At the front of a robot's tool a small suction pad picks up game pieces. Its stem needs a carrier, held by four posts.

- Stem: thread M10 × 1 on the axis, locked by a nut 13 mm across flats.
- Posts: 8 mm outside diameter, on a 52 mm circle, at 45° to the main axes. An M4 screw runs through each, its head on the carrier's front.
- Behind the carrier, four M5 socket screws on a 31.5 mm circle, also at 45°, hold the tool to the robot. A 4 mm hex key must reach them with the tool complete.
- Load: the pad's few newtons, and now and then a hand's push of 150 N.
- It is seen by an audience and by a camera beside it.
- Make five a year.

All the holes lie on circles about one axis, so a plain disc will do: turned from 6061-T6 bar, drilled, tapped and anodised black. For five a year that needs no tooling.

The disc is 66 mm across, which leaves 3 mm outside the posts. It is 6 mm thick and gives the stem six turns of its M10 × 1 thread before the nut locks it. A 150 N push at the centre, taken as a beam over the 52 mm between opposite posts, makes 1,950 N mm. The weakest section, through the thread, two key holes and two post holes, still has 35 mm of width: about 9 MPa.

Four 6 mm holes stand in line with the M5 screws behind. A 4 mm key measures 4.6 mm over its corners and passes easily, so the tool comes off in one piece. The post screws have 4.5 mm holes.

The model, in build123d:

```python
"""Pad disc."""

import math
from collections import namedtuple
from build123d import *

PITCH = {3: 0.5, 4: 0.7, 5: 0.8, 8: 1.25, 10: 1.0, 16: 1.5}
CLEAR = {3: 3.4, 4: 4.5, 5: 5.5, 6: 6.6, 8: 9}


def polar(r, degrees, about=(0, 0)):
    return about[0] + r * math.cos(math.radians(degrees)), about[1] + r * math.sin(math.radians(degrees))


def bolt_circle(d, n, about=(0, 0)):
    """n spots on a circle, half a step off the axes."""
    return [polar(d / 2, 360 * (k + 0.5) / n, about) for k in range(n)]


FLANGE_PCD = 31.5
TOOL_SCREWS = bolt_circle(FLANGE_PCD, 4)
KEY_HOLE = 6
POSTS = bolt_circle(52, 4)
DISC_D = 66
DISC_T = 6
STEM_M = 10


def on_z(z, spots=((0, 0),), way=1):
    """Places (x, y) on a face at z that looks up or down."""
    return [Location((x, y, z), (0 if way > 0 else 180, 0, 0)) for x, y in spots]


def turned(profile, mode=Mode.ADD):
    """Revolves a profile of (diameter, z) about z."""
    revolve(Face(Wire.make_polygon([(d / 2, 0, z) for d, z in profile])), Axis.Z, mode=mode)


Holes = namedtuple("Holes", "name kind places d depth cored", defaults=[0])
LEAD_IN = 0.5


def cut_holes(table):
    for holes in table:
        d, depth = holes.d, holes.depth
        mouth = [(d + 2 * LEAD_IN, 0), (d, -LEAD_IN)] if holes.kind == "seat" else [(d, 0)]
        foot = [(0, -depth)]
        if holes.kind == "tap":  # the tap drill goes two pitches deeper than the thread
            pitch = PITCH[d]
            core, deeper = round(d - pitch, 1), depth + 2 * pitch
            foot = [(core, -depth), (core, -deeper), (0, -deeper)]
        with BuildPart(mode=Mode.PRIVATE) as cutter:
            turned([(0, 0), *mouth, (d, -depth), *foot])
        with Locations(*holes.places):
            add(cutter.part, mode=Mode.SUBTRACT)


Turning = namedtuple("Turning", "outside inside")
BREAK = 0.3


def stepped(start, *steps, inside=False):
    """A profile from z = start through steps (diameter, up to z). Free corners are broken, and a low step is a lead-in cone."""
    way, points = (1 if inside else -1), []

    def corner(d, z, neighbour, along):
        drop = way * (steps[neighbour][0] - d) if 0 <= neighbour < len(steps) else d
        return [(d, z)] if drop < 0 else [(d, z + 0.8 * along)] if drop < 1.5 else [(d + 2 * way * BREAK, z), (d, z + along * BREAK)][::along]

    for k, (d, end) in enumerate(steps):
        points += corner(d, start, k - 1, 1) + corner(d, end, k + 1, -1)
        start = end
    return points


def revolved(turning):
    turned(turning.outside + turning.inside[::-1])


DISC = Turning(stepped(0, (DISC_D, DISC_T)), [(0, 0), (0, DISC_T)])


def disc_holes():
    return [
        Holes("post screws", "drill", on_z(DISC_T, POSTS), CLEAR[4], DISC_T),
        Holes("key holes", "drill", on_z(DISC_T, TOOL_SCREWS), KEY_HOLE, DISC_T),
        Holes("stem thread", "tap", on_z(DISC_T), STEM_M, DISC_T + 2),
    ]


turning = DISC
holes = disc_holes()

with BuildPart() as piece:
    revolved(turning)
    cut_holes(holes)

result = piece.part
```
